This part closes the arm side of a robot's hub-motor wheel and carries one wheel bearing. Datum: the rim's end face, Z toward the arm.

- Rim: 92 mm bore, 108 mm outside, six M3 threads on a 50 mm radius. The joint must be watertight (IP55).
- Bearing: 42 mm outside, Z 1 to 13, with C3 play. It must locate the wheel both ways along the axle. A 35 x 4 mm shaft seal follows it.
- The motor's fixed windings reach up to Z −0.5, between radii 28 and 39. Its magnets, in the rim's bore, start at Z −4.
- A brake armature is screwed on at Z 18: three M3 on a 25 mm radius, with 1 mm rivet heads midway between them. Torque: 8 N m.
- The fixed brake body, 80 mm across, starts at Z 22. A rubber lip on it seals against this part at Z 29, on a radius of 45 mm, to keep dust out of the brake's gap.
- Load: 390 N radial, 163 rpm.
- 300 a year.

Everything here shares one axis, so I turn the cover from aluminium. Pilot, bearing seat and seal seat are cut in one chucking, which keeps bearing and rim concentric.

The pilot is 91.96 mm across and 3.7 mm long, with a groove for a 1 mm O-ring. The bearing's outer ring turns with the wheel, so its seat is 0.03 mm tight. A shoulder at Z 13 and a circlip hold it both ways.

A ring-shaped recess reaches Z 0.5 and leaves 1 mm between its floor and the windings. On the arm side a shroud of 82 mm bore reaches over the brake with 1 mm of air all round; its end face, at Z 29, is the track for the rubber lip.

The armature's three M3 threads are 7.5 mm deep. At 8 N m each screw carries 8/(3 × 0.025) = 107 N. Three shallow pockets clear the rivet heads.

The part in FreeCAD (millimetres):

```python
"""Inner cover. Holds a 6004 bearing between a shoulder and a circlip, which locate the wheel both ways

Its shroud encloses the brake's armature and spring, and the lip seal keeps their dust from the bearing.

Here z = 0 is the rim's middle, 18 mm inside the end face that the brief measures from, and z points away from the arm: the brief's Z is -z - 18.
The section is drawn with its heights toward the arm, and turned over as it is revolved."""

import math
import FreeCAD as App
import Part
from FreeCAD import Vector


def polar(radius, degrees):
    return radius * math.cos(math.radians(degrees)), radius * math.sin(math.radians(degrees))


WHEEL_X = 189
RIM_D = 108
RIM_BORE = 92
RIM_W = 36
COVER_T = 3
RIM_SCREW_R = 50
RIM_SCREWS = 6
INNER_BEARING_AT = -31
SEAL_AT = -36
COVER_RECESS = 18.5
COVER_PILOT, O_RING_AT, O_RING_GROOVE = 3.7, 16.35, (1.3, 0.75)      # a 90 x 1 O-ring on the pilot, squeezed by 23%
INNER_SEAT = 42 - 0.03
BEARING_BOSS = 51
BORE_CLIP_T, BORE_CLIP_GROOVE = 1.75, (44.5, 1.85)                   # DIN 472 42, picked to leave 0.05 of end play at most
WHEEL_SEAL = (25, 35, 4)
STATOR_D = 84
BRAKE_D = 80
DISC_SCREW_R = 25
SHROUD_D, SHROUD_GAP, V_RING_W = 92, 1, 9                            # the inner cover reaches over the brake's gap, and a V-ring on the brake runs on its face
ARM_X, ARM_W = 119, 28                                               # swing arm
ARM_FACE = ARM_X + ARM_W / 2 - WHEEL_X


def slope(degrees):
    return math.tan(math.radians(degrees))


PITCH = {3: 0.5, 4: 0.7, 5: 0.8, 6: 1, 8: 1.25}
CLEARANCE = {3: 3.4, 4: 4.5, 5: 5.5, 6: 6.6, 8: 9}
LEAD_IN = 0.5


def level(points, z):
    return [Vector(x, y, z) for x, y in points]


def drill(points, d, depth):
    return [Part.makeCylinder(d / 2, depth, p) for p in points]


def drill_pointed(points, d, depth):
    """A shallow hole that ends in the drill's point."""
    points_of_drill = [Part.makeCone(d / 2, 0, d / 2 / slope(59), p + Vector(0, 0, depth)) for p in points]
    return drill(points, d, depth) + points_of_drill


def tap(points, m, depth):
    """A blind thread, drilled three pitches deeper."""
    return drill(points, m, depth) + drill(points, round(m - PITCH[m] + 0.01, 1), depth + 3 * PITCH[m])


def lathe_profile(corners):
    """Half a section through (radius, z) corners, to revolve about Z."""
    points = [Vector(r, 0, z) for r, z in corners]
    return Part.Face(Part.makePolygon(points + points[:1]))


RIM_HOLES = [polar(RIM_SCREW_R, 15 + 360 * k / RIM_SCREWS) for k in range(RIM_SCREWS)]
DISC_HOLES, DISC_RIVETS = ([polar(DISC_SCREW_R, first + a) for a in (0, 120, 240)] for first in (45, 105))


def cover_rim():
    """The section's rim side, from the recess out over the pilot and its O-ring groove to the flange's face."""
    face, pilot, inside = RIM_W / 2, RIM_BORE / 2 - 0.02, STATOR_D / 2 + 1
    tip, floor, (start, end) = face - COVER_PILOT, pilot - O_RING_GROOVE[1], (O_RING_AT + s * O_RING_GROOVE[0] / 2 for s in (-1, 1))
    return [(inside, COVER_RECESS), (inside, tip), (pilot - LEAD_IN, tip), (pilot, tip + LEAD_IN), (pilot, start), (floor, start), (floor, end), (pilot, end),
            (pilot, face), (RIM_D / 2 - 0.5, face), (RIM_D / 2 - 0.5, face + COVER_T - 0.5), (RIM_D / 2 - 1, face + COVER_T)]


face, shoulder, end, bore, seal = RIM_W / 2 + COVER_T, -INNER_BEARING_AT, -SEAL_AT, INNER_SEAT / 2, WHEEL_SEAL[1] / 2
lip, outside, inside = -ARM_FACE - V_RING_W, SHROUD_D / 2, BRAKE_D / 2 + SHROUD_GAP
clip, boss, tip = shoulder - 12 - BORE_CLIP_T, BEARING_BOSS / 2, RIM_W / 2 - COVER_PILOT
groove = [(bore, clip + BORE_CLIP_GROOVE[1]), (BORE_CLIP_GROOVE[0] / 2, clip + BORE_CLIP_GROOVE[1]), (BORE_CLIP_GROOVE[0] / 2, clip), (bore, clip)]
corners = [*cover_rim(), (outside, face), (outside, lip), (inside, lip), (inside, end), (seal + LEAD_IN, end), (seal, end - LEAD_IN), (seal, shoulder),
           (bore, shoulder), *groove, (bore, tip + LEAD_IN), (bore + LEAD_IN, tip), (boss, tip), (boss, COVER_RECESS)]
cover = lathe_profile([(r, -z) for r, z in corners]).revolve(Vector(0, 0, 0), Vector(0, 0, 1), 360)
cover = cover.cut(drill(level(RIM_HOLES, -face), CLEARANCE[3], COVER_T))
cover = cover.cut(tap(level(DISC_HOLES, SEAL_AT), 3, 7.5))
cover = cover.cut(drill_pointed(level(DISC_RIVETS, SEAL_AT), 5.5, 1.5))

result = cover
Part.show(result)
```
